Design the piece that stops a drive screw from turning and ties a magnet to its end.
- Datum: underside of the screw's head, at home. The head is knurled, 3 mm across and 2 mm high; an M2 shank rises from it.
- Magnet, 6 × 4 mm, directly under the head. A 5 mm steel piston hangs on its lower face and is pulled off by hand with up to 8 N.
- It runs in a plastic tube, 10.6 mm bore at the bottom of travel, 10.2 mm at the top.
- Two opposite ribs in the tube: 1.3 mm wide and 8.6 mm apart at the bottom, 1.8 mm wide and 8.1 mm apart at the top.
- Travel: 3.5 mm down, 16.5 mm up. There it must stop the drive against a ceiling 19.5 mm above the datum.
- Torque 2.3 N·mm, thrust 6.2 N.
- 345,000 cycles; 20,000 pieces a year.

Acetal slides well on a plastic tube and is springy enough to snap over a magnet; it is injection moulded in a two-plate tool.

**Disc.** 9.9 mm across, which leaves nearly 0.2 mm a side in the tube's narrow end. It is 3 mm high, so its top meets the ceiling after 19.5 − 3 = 16.5 mm. Two slots 1.9 mm wide straddle the ribs: 0.6 mm of play at the bottom, under 0.2 mm at the top. Torque puts only about 0.25 N on each rib.

**Head seat.** A 2.95 mm bore grips the knurl. The 1 mm shoulder above it takes the upward pull.

**Cup.** 7.8 mm outside, so it passes between the ribs. The magnet presses into 5.91 mm and sits behind a 0.1 mm bead, which backs up the press fit when the piston is pulled off. The bead is low enough to strip off the core. The mouth flares to guide the piston in.

A flat on the disc keeps the gate's scar off the tube.

The model, in CadQuery:

```python
"""Slider."""

import math

import cadquery as cq

DRAFT, PRESS = 0.6, 0.05
LEAD_D = 2
LEAD_HEAD = 3
SLIDER_H = 3
COUPLING, CUP_R, CUP_LIP = (6, 4), 3.9, 1.2  # the magnet holds the piston with over 5 N; the greased seal drags with 2


def spin(*profile):
    """Revolves an outline of (r, z) about Z."""
    return cq.Workplane("XZ").polyline(profile).close().revolve(360, (0, 0, 0), (0, 1, 0))


head, seat, face, mouth = (LEAD_HEAD - PRESS) / 2, COUPLING[0] / 2 - 0.045, -COUPLING[1], -COUPLING[1] - CUP_LIP
slider = spin((head, 0), (seat, 0), (seat, face + 0.1), (seat - 0.1, face), (seat - 0.1, face - 0.4), (seat + 0.25, mouth), (CUP_R - 0.06, mouth), (CUP_R, 0),
              (4.95, 0), (4.9, SLIDER_H), (LEAD_D / 2 + 0.15, SLIDER_H), (LEAD_D / 2 + 0.15, SLIDER_H - 1), (head, SLIDER_H - 1))

flare = 2 * SLIDER_H * math.tan(math.radians(DRAFT))
slot = (
    cq.Workplane("XY")
    .center(CUP_R + 1.55, 0)
    .rect(3, 1.9)
    .workplane(offset=SLIDER_H)
    .rect(3 + flare, 1.9 + flare)
    .loft(ruled=True)
)
slider = slider.cut(slot).cut(slot.mirror("YZ"))

# a flat keeps the gate's scar off the tube
flat = cq.Plane(origin=(0, CUP_R + 0.5, 0), xDir=(1, 0, 0), normal=(0, 60, 1))
slider = slider.cut(cq.Workplane(flat).rect(20, 20).extrude(5))

result = slider
```
